- The upright of a bicycle's handlebar stem. It slides in the fork's steerer to set the bar's height and is then jammed there.
- Datum: the steerer's top end, on its axis.
- Steerer: bored 22.1 mm to 105 mm below the datum. A locknut ends 3 mm above it.
- Stem head: a steel socket, 22.1 mm bore, from 7 to 42 mm above the datum at the lowest working height.
- An M8 bolt runs down the middle to a wedge 22 mm across and 26 mm long on its axis, with a 45 degree face that bears on this part's foot.
- The stem must rise 20 mm and still keep 50 mm in the steerer. The user must be able to see that limit.
- Bending at the steerer's mouth: 120 N m.
- 20,000 a year; rain gets in.

Bending at the steerer's mouth decides the wall, since the bore fixes the outside at 22 mm. A 3 mm wall in S355 leaves 16 mm inside for the M8 bolt.

The tube is 116 mm long on its axis: 42 mm up to the top of the socket and 74 mm down the steerer. With the 26 mm wedge below, it ends 5 mm short of the bore's foot. The lower end is sawn at 45 degrees to match the wedge, which slides sideways as the bolt draws it up.

A turned ring, 1.5 mm wide and 0.2 mm deep, starts 55 mm above the foot. When it shows at the locknut, 52 mm is still in the steerer. The ring is then the weakest section: 120 N m / 691 mm³ = 174 MPa, about half of yield. I braze the top into its socket, which keeps a weld toe away from the bend.

The model, in FreeCAD:

```python
"""Quill.

The origin is on the axis at the sloping foot, with z up. At the lowest working
height that is 74 mm below the steerer's top end.
"""

import math

import FreeCAD as App
import Part
from FreeCAD import Vector

QUILL_D = 22
QUILL_FOOT = 505
QUILL_TOP = 621
QUILL_WALL = 3
WEDGE_SLOPE = 45
QUILL_MARK = 55
MARK_W = 1.5
MARK_DEPTH = 0.2

length, bore = QUILL_TOP - QUILL_FOOT, QUILL_D - 2 * QUILL_WALL

# A shallow ring above QUILL_MARK
mark_base = Vector(0, 0, QUILL_MARK)
mark = Part.makeCylinder(QUILL_D, MARK_W, mark_base).cut(
    Part.makeCylinder(QUILL_D / 2 - MARK_DEPTH, MARK_W, mark_base)
)

# Everything below the sloping foot
reach = 2 * QUILL_D
drop = reach * math.tan(math.radians(WEDGE_SLOPE))
profile = Part.makePolygon(
    [
        Vector(-reach, -QUILL_D, drop),
        Vector(reach, -QUILL_D, -drop),
        Vector(-reach, -QUILL_D, -drop),
        Vector(-reach, -QUILL_D, drop),
    ]
)
wedge = Part.Face(profile).extrude(Vector(0, 2 * QUILL_D, 0))

tube_base = Vector(0, 0, -QUILL_D)
tube = Part.makeCylinder(QUILL_D / 2, length + QUILL_D, tube_base).cut(
    Part.makeCylinder(bore / 2, length + QUILL_D, tube_base)
)

result = tube.cut(mark).cut(wedge)
Part.show(result)
```
